White covers sit over a toy robot's black track pods. This one covers the side of the right pod that faces the body, and half its roof. Datum: x outward from the robot's middle, y behind its neck, z above the floor.

- The pod's side is at x = 41.5, with 2.5 mm holes right through its 1.5 mm wall at (−23, 24.3) and (37, 30). Its roof is at z 35 from y −4 to 44, and slopes to z 23.7 at y −33.
- The outer cover meets it at x = 55. Its outline is radius 25 about (26, 20.3), then a smooth slope toward (−38, 23.6), cut off at about y −34.
- The body bulges out here: keep beyond x = 42.6 at y −3, 44.7 at y 10 and 41.6 at y 28. Below, the gear case lies against the pod's side from y −12 to 25, up to z 30.7.
- The arm above swings down onto this roof, ahead and behind, and must stop there. A child's push makes it press with about 55 N at y −7.
- It stays on for good, also after a 0.8 m drop.
- 200,000 a year.

As the arm's end stop this cover has to carry more than its looks suggest. The roof is only 1.3 mm thick, so ribs 1 mm thick run under it and stand on the pod. Two of them, at y −7 and −3, lie where the arm lands in front, and others stand further back. The load goes straight down into the pod.

White ABS, moulded and drawn sideways, matches the body without paint. The side wall is 1.5 mm thick and lies just off the pod's side. Two 2.4 mm pegs enter the pod's holes, where glue holds them, since this half need never come off.

Toward the body the side is cut away along a curve in plan that follows the bulge. Inside the nose and tail the roof has chamfers that lean by 3.5 degrees, so that the mould's halves can shut on each other there.

The model, in build123d:

```python
"""Right cover inner. It is drawn as its left twin, with x outward, and mirrored at the end, so the finished piece lies at negative x."""

import math
from functools import cache
from build123d import *

X, Y, Z = Vector(1, 0, 0), Vector(0, 1, 0), Vector(0, 0, 1)
FAR = 120  # past every piece
WALL = 1.5
DRAFT, FINE_DRAFT = 1, 0.6  # walls; ribs and bores
SHUT_OFF = 3.5  # the lean of the chamfers inside nose and tail, where one half of the mould shuts on the other
LINE_W, LINE_DEEP = 0.6, 0.3  # panel lines
POD_IN = 41.5
POD_SEAM = 55
POD_SOLE = 2.9
POD_TOP = 35
NOSE_Y, NOSE_R, TAIL_Y, TAIL_R = -28.9, 10, 38.3, 15.3
SKIRT_PEGS = [(-23, 24.3), (37, 30)]
SKIRT_PEG_D = 2.4
COVER_RIBS, COVER_RIB_T = (-7, -3, 4, 11, 25.5, 38.5), 1  # where the arm lands, and under the panel lines
COVER_IN = 39.8
COVER_OUT = 70.1
COVER_T = 1.3
COVER_EDGE_R = 2
HUMP_Y, HUMP_Z, HUMP_R, HUMP_FROM, COVER_NOSE, COVER_TAIL_Z = 26, 20.3, 25, 107, (-38, 23.6), 26.7
SKIRT_NOSE = [(-34, 27), (-33.3, 22.3), (-31.6, 18.8), (-29.2, 17.6), (-19.7, 17.3), (-19.7, 12.6), (-27.4, 12.2), (-34.4, 10.9), (-33.1, 8), (-30.2, 5.7)]
SKIRT_EDGE = [(-30.2, 5.7), (-14, 5.4), (-3, 6), (3.9, 8.9), (10.6, 13.4), (17.4, 18.2), (24.1, 22.9), (30.8, 25.6), (39.7, COVER_TAIL_Z)]
TAIL_LIP = [(49.3, 25), (50.9, 25), (50.9, 27.9), (49.3, 28.7)]
COVER_LINES = [[(10.9, 43), (10.9, 33.3), (-5, 21), (-19.9, 17)], [(25.3, 46), (25.3, 29.6)]]
INNER_SKIRT = [(-35.2, 27), (-34.5, 22.3), (-31.2, 19), (-13, 26.5), (-13, 31), (-10, 32), (30, 32), (31.5, COVER_TAIL_Z)]
NOSE_CHAMFER_Z, TAIL_CHAMFER = {1: 24.8, -1: 24.3}, [(52, 24.6), (47, 29.6)]  # inside the ends of each half's roof, at the seam
TORSO_BAY = [(41.6, -12), (42.6, -3), (44.7, 10), (44, 20), (41.6, 28)]  # where the inner cover gives way to the torso


def tan(degrees):
    return math.tan(math.radians(degrees))


def polar(radius, degrees, centre=(0, 0)):
    return centre[0] + radius * math.cos(math.radians(degrees)), centre[1] + radius * math.sin(math.radians(degrees))


def across(x):
    """The sketch plane at x, with y to the right and z up."""
    return Plane.YZ.offset(x)


def post(at, way, d, length, draft=FINE_DRAFT):
    """A boss, pin or bore that is d across at its start and widens by its draft."""
    plane = Plane(at, z_dir=way)
    return Solid.make_cone(d / 2, d / 2 + length * tan(draft), length, plane) if draft else Solid.make_cylinder(d / 2, length, plane)


def blade(at, way, size, length, draft=FINE_DRAFT):
    """A rib or pocket along an axis; size: its start, along the two other axes in the order x, y, z."""
    u, v = [axis for axis in (X, Y, Z) if not axis.dot(way)]
    rings = [Wire.make_polygon([Vector(at) + way * run + u * a * (size[0] / 2 + run * tan(draft)) + v * b * (size[1] / 2 + run * tan(draft))
                                for a, b in ((-1, -1), (1, -1), (1, 1), (-1, 1))]) for run in (0, length)]
    return Solid.make_loft(rings, ruled=True)


def ribbons(plane, lines, length, mirrored=False):
    """Panel lines, drawn as strips LINE_W wide and carried along the plane's normal."""
    strips = []
    for line in lines + [[(-u, v) for u, v in line] for line in lines if mirrored]:
        with BuildLine() as path:
            FilletPolyline(line, radius=6) if len(line) > 2 else Line(line)
        strips.append(Solid.extrude(plane * Face(path.wire().offset_2d(LINE_W / 2)), plane.z_dir * length))
    return strips[0].fuse(*strips[1:]) if strips[1:] else strips[0]


NOSE, TAIL, HUMP = (NOSE_Y, POD_SOLE + NOSE_R), (TAIL_Y, POD_SOLE + TAIL_R), (HUMP_Y, HUMP_Z)


def from_seam(outline, way, length, draft=DRAFT):
    """An outline in y and z, carried from the pod's seam to one side with draft."""
    with BuildPart() as half:
        extrude(Plane.YZ * outline, length, dir=X, taper=draft)
        if way < 0:
            mirror(about=Plane.YZ, mode=Mode.REPLACE)
    return Pos(POD_SEAM, 0, 0) * half.solid()


def track_outline(inset=0):
    under = HUMP_R - COVER_T - 0.4
    with BuildSketch() as outline:
        with BuildLine():
            Line(polar(NOSE_R, 270, NOSE), polar(TAIL_R, 270, TAIL))
            ThreePointArc(*(polar(TAIL_R, a, TAIL) for a in (270, 330, 30)))
            Line(polar(TAIL_R, 30, TAIL), polar(under, 14, HUMP))
            ThreePointArc(*(polar(under, a, HUMP) for a in (14, 26, 39)))
            Polyline(polar(under, 39, HUMP), (-4, POD_TOP), (-33, 23.7), polar(NOSE_R, 114, NOSE))
            ThreePointArc(*(polar(NOSE_R, a, NOSE) for a in (114, 190, 270)))
        make_face()
        if inset:
            offset(amount=-inset, kind=Kind.INTERSECTION)
    return outline.face()


def cover_width(way):
    return COVER_OUT - POD_SEAM if way > 0 else POD_SEAM - COVER_IN


@cache
def cover_body(way, inset=0):
    """The wedge that a cover half is cut from; it runs on below the skirt's edge."""
    r, crest = HUMP_R - inset, polar(HUMP_R - inset, HUMP_FROM, HUMP)
    nose = (COVER_NOSE[0] + 0.4 * inset, COVER_NOSE[1] - 0.92 * inset)
    with BuildSketch() as outline:
        with BuildLine():
            ThreePointArc(polar(r, 0, HUMP), polar(r, 50, HUMP), crest)
            TangentArc(crest, nose, tangent=polar(1, HUMP_FROM + 90))
            Polyline(nose, (nose[0], 0), (HUMP_Y + r, 0), polar(r, 0, HUMP))
        make_face()
    with BuildPart() as body:
        add(from_seam(outline.face(), way, cover_width(way) - inset * WALL / COVER_T, 0.8))
        side = body.faces().sort_by(Axis.X)[-1 if way > 0 else 0]
        fillet([e for e in side.edges() if e.center().Z > 5 and e.center().Y > nose[0] + 1], max(COVER_EDGE_R - inset, 0.3))
    return body.part


def cover_room(way):
    """The room under a cover half. Chamfers inside the roof's nose and tail run out at the side wall, so that the mould shuts on leaning faces."""
    front, z = COVER_NOSE[0] - 1, NOSE_CHAMFER_Z[way]
    ends = Face(Wire.make_polygon([(front, -2), (TAIL_CHAMFER[0][0], -2), *TAIL_CHAMFER, (NOSE_Y, z), (front, z)]))
    return cover_body(way, COVER_T) + from_seam(ends, way, cover_width(way) - WALL, SHUT_OFF)


def cover_ribs(way):
    """The roof stands on the pod, and so bears a thumb or the arm."""
    pod = from_seam(track_outline(), way, 18)
    return [blade((POD_SEAM + way * 0.5, y, POD_TOP + 3), X * way, (COVER_RIB_T, 20), 16) - pod for y in COVER_RIBS]


def tail_lip(way):
    return from_seam(Face(Wire.make_polygon(TAIL_LIP)), way, COVER_OUT - POD_SEAM - 0.7)


def cover_trim(way):
    """What lies ahead of and below a cover half."""
    with BuildPart() as trim:
        with BuildSketch(across(POD_SEAM)):
            with BuildLine():
                if way > 0:
                    Polyline(SKIRT_NOSE)
                    Spline(SKIRT_EDGE, tangents=[(1, -0.05), (1, 0)])
                else:
                    Polyline(INNER_SKIRT)
                first, last = (SKIRT_NOSE[0], SKIRT_EDGE[-1]) if way > 0 else (INNER_SKIRT[0], INNER_SKIRT[-1])
                Polyline(last, (60, COVER_TAIL_Z), (60, -5), (-45, -5), (-45, first[1]), first)
            make_face()
        extrude(amount=20, dir=(way, tan(DRAFT), tan(DRAFT)))
    return trim.part


def torso_bay():
    with BuildPart() as notch:
        with BuildSketch():
            with BuildLine():
                Spline(TORSO_BAY)
                Polyline(TORSO_BAY[-1], (0, TORSO_BAY[-1][1] + 1), (0, TORSO_BAY[0][1] - 1), TORSO_BAY[0])
            make_face()
        extrude(amount=FAR, dir=Z)
    return notch.part


def make_left_cover_inner():
    with BuildPart() as cover:
        add([cover_body(-1), tail_lip(-1)])
        add(ribbons(across(POD_SEAM - 20.5), [[(COVER_LINES[0][0][0], 45), (COVER_LINES[0][0][0], 38)]], 20) - cover_body(-1, LINE_DEEP), mode=Mode.SUBTRACT)
        add(cover_room(-1) - cover_ribs(-1) - [post((POD_IN + 2, y, z), -X, SKIRT_PEG_D, 4, 0) for y, z in SKIRT_PEGS], mode=Mode.SUBTRACT)
        add([cover_trim(-1), torso_bay()], mode=Mode.SUBTRACT)
    return cover.part


piece = make_left_cover_inner()

with BuildPart() as twin:
    add(piece)
    mirror(about=Plane.YZ, mode=Mode.REPLACE)

result = twin.part
```
